- A see-saw on the left of a serving robot: it carries a hub motor behind its pivot and a castor ahead, so that both stay on the floor.
- Datum: floor under the middle of the drive axle; x rearward, y outward, z up.
- Pivot: 12 mm axle at x = -65, z = 145, in flanged bushes 12 x 14 x 9 (flange 1 mm). The post holding it is 40 mm wide about y = 106.6 and 25 mm deep along x, centred on the pivot; end play 0.4 mm a side.
- Motor: face at y = 133, centre x = 0, z = 82.5; four M6 on a 36 mm circle, pilot 20 mm.
- Castor: M10 stem at x = -156, y = 106.6, seat at z = 100.
- Stop: a 10 mm screw head on the post's outer side, 38 mm above the axle. Travel 4 degrees nose up, 6 down.
- Room: y from 76 to the tyre at 143; deck at z = 212.
- Loads: tyre 133 N, castor 126 N, 120 N sideways at the tyre's foot, motor torque 15 N m.
- 2,000 a year.

Two bushes on either side of a post call for two cheeks, and the castor for a flat seat between them. One 5 mm steel sheet, laser cut and bent into a channel, gives all three. The cheeks stand 42.8 mm apart: the post, two bush flanges and the play.

Only the outer cheek runs back and down to the motor; the inner one ends just behind the pivot. The tyre's side force must pass from that outer cheek into the channel where the bend stops, so the edge leaves the bend there in an 11 mm radius and not in a sharp notch.

Bending can't hold two bores in line, so the 14 mm bush seats are reamed together afterwards. An upward horn on the outer cheek has a slot 11 mm wide round the screw head, which ends the travel both ways without another part. Zinc plating protects the steel from wet floors.

The model, in FreeCAD:

```python
"""Rocker left. The result lies at negative y: outward, which the brief counts as +y, is -y here."""

import math
import FreeCAD as App
import Part
from FreeCAD import Vector

FAR = 300  # length of the cut through both cheeks
WHEEL_D, WHEEL_W, TRACK = 165, 44, 330
MOTOR_PCD = 36
MOTOR_BOSS = 10
MOTOR_FLANGE = 50
MOTOR_PILOT = 20
PIVOT_X = -65
PIVOT_Z = 145
BUSH_D = 14
BUSH_FLANGE = 1
END_PLAY = 0.4
PIVOT_POST_B = 40
ROCKER_T, ROCKER_NOSE, ROCKER_WEB_END, ROCKER_RANGE, LIMIT_R, LIMIT_HEAD, LIMIT_SLOT = 5, -182, -88, (-6, 4), 38, 10, 11  # nose up is positive
ROCKER_RELIEF = 11  # the radius by which the outer cheek leaves its bend
CASTOR_X = 156
CASTOR_H = 100
AXLE_Z = WHEEL_D / 2


def outline(corners):
    """A flat face with (point, radius) corners."""
    sides = []
    for k, (point, radius) in enumerate(corners):
        if not radius:
            sides.append((point, None, point))
            continue
        back = (corners[k - 1][0] - point).normalize()
        ahead = (corners[(k + 1) % len(corners)][0] - point).normalize()
        half_angle = back.getAngle(ahead) / 2
        trim = radius / math.tan(half_angle)
        middle = point + (back + ahead).normalize() * (radius / math.sin(half_angle) - radius)
        sides.append((point + back * trim, middle, point + ahead * trim))
    edges = []
    for (start, middle, end), following in zip(sides, sides[1:] + sides[:1]):
        if middle is not None:
            edges.append(Part.Arc(start, middle, end).toShape())
        edges.append(Part.LineSegment(end, following[0]).toShape())
    return Part.Face(Part.Wire(edges))


MOTOR_FACE, PILOT_BORE = TRACK / 2 - WHEEL_W / 2 - MOTOR_BOSS, MOTOR_PILOT + 0.2
MOTOR_HOLES = [(MOTOR_PCD / 2 * math.cos(math.radians(a)), MOTOR_PCD / 2 * math.sin(math.radians(a))) for a in range(45, 360, 90)]
ROCKER_GAP = PIVOT_POST_B + 2 * (BUSH_FLANGE + END_PLAY)  # between its cheeks
PIVOT_Y = MOTOR_FACE - ROCKER_T - ROCKER_GAP / 2


def drilled(x, z, d):
    """A round hole along y through both cheeks."""
    return Part.makeCylinder(d / 2, FAR, Vector(x, 0, z), Vector(0, 1, 0))


def make_rocker_right():
    """A channel that see-saws on the axle: a castor under its web in front, the hub motor on its outer cheek behind. So the tyre takes its share of every load."""
    half, web, root = (ROCKER_GAP + ROCKER_T) / 2, CASTOR_H + ROCKER_T / 2, CASTOR_H + 2 * ROCKER_T + 2
    eye, lobe, horn, arch = 16, MOTOR_FLANGE / 2 + 4, PIVOT_Z + LIMIT_R + 14, root + ROCKER_RELIEF + 0.5
    nose = [(ROCKER_NOSE, root + 16, 5), (ROCKER_NOSE, root, 0)]
    inner = nose + [(PIVOT_X + eye, root, 10), (PIVOT_X + eye, PIVOT_Z + eye, 14), (PIVOT_X - eye - 8, PIVOT_Z + eye, 10)]
    outer = nose + [(ROCKER_WEB_END, root, 0), (ROCKER_WEB_END, arch, ROCKER_RELIEF), (PIVOT_X, arch, 20),
                    (5 - lobe, AXLE_Z - lobe, 20), (lobe, AXLE_Z - lobe, 26), (lobe, AXLE_Z + 22, 24), (PIVOT_X + 18, PIVOT_Z + 19, 12),
                    (PIVOT_X + 18, horn, 10), (PIVOT_X - 18, horn, 10), (PIVOT_X - 18, PIVOT_Z + 18, 8)]

    # the channel, bent at an inside radius of its thickness
    left, right = PIVOT_Y - half - ROCKER_T / 2, PIVOT_Y + half + ROCKER_T / 2
    section = [(left, root, 0), (left, CASTOR_H, 2 * ROCKER_T), (right, CASTOR_H, 2 * ROCKER_T), (right, root, 0),
               (right - ROCKER_T, root, 0), (right - ROCKER_T, CASTOR_H + ROCKER_T, ROCKER_T),
               (left + ROCKER_T, CASTOR_H + ROCKER_T, ROCKER_T), (left + ROCKER_T, root, 0)]
    channel = outline([(Vector(ROCKER_NOSE, y, z), r) for y, z, r in section]).extrude(Vector(ROCKER_WEB_END - ROCKER_NOSE, 0, 0))

    cheeks = []
    for y, cheek in ((left, inner), (right - ROCKER_T, outer)):
        cheeks.append(outline([(Vector(x, y, z), r) for x, z, r in cheek]).extrude(Vector(0, ROCKER_T, 0)))
    rocker = channel.multiFuse(cheeks).removeSplitter()

    play = math.degrees((LIMIT_SLOT - LIMIT_HEAD) / 2 / LIMIT_R)
    ends = [Vector(PIVOT_X - LIMIT_R * math.sin(math.radians(angle)), 0, PIVOT_Z + LIMIT_R * math.cos(math.radians(angle)))
            for angle in (ROCKER_RANGE[0] + play, ROCKER_RANGE[1] - play)]
    along = (ends[1] - ends[0]).normalize() * (LIMIT_SLOT / 2)
    across = Vector(-along.z, 0, along.x)
    slot = Part.Wire([
        Part.LineSegment(ends[0] + across, ends[1] + across).toShape(),
        Part.Arc(ends[1] + across, ends[1] + along, ends[1] - across).toShape(),
        Part.LineSegment(ends[1] - across, ends[0] - across).toShape(),
        Part.Arc(ends[0] - across, ends[0] - along, ends[0] + across).toShape(),
    ])

    cuts = [
        drilled(PIVOT_X, PIVOT_Z, BUSH_D),  # H7, in line through both cheeks
        Part.Face(slot).extrude(Vector(0, FAR, 0)),  # round the limit screw's head
        drilled(0, AXLE_Z, PILOT_BORE),
    ]
    cuts += [drilled(x, AXLE_Z + z, 6.6) for x, z in MOTOR_HOLES]  # 4 x M6 on PCD 36
    cuts.append(Part.makeCylinder(10.5 / 2, 12, Vector(-CASTOR_X, PIVOT_Y, web - 6)))
    return rocker.cut(cuts).removeSplitter()


result = make_rocker_right().mirror(Vector(0, 0, 0), Vector(0, 1, 0))
Part.show(result)
```
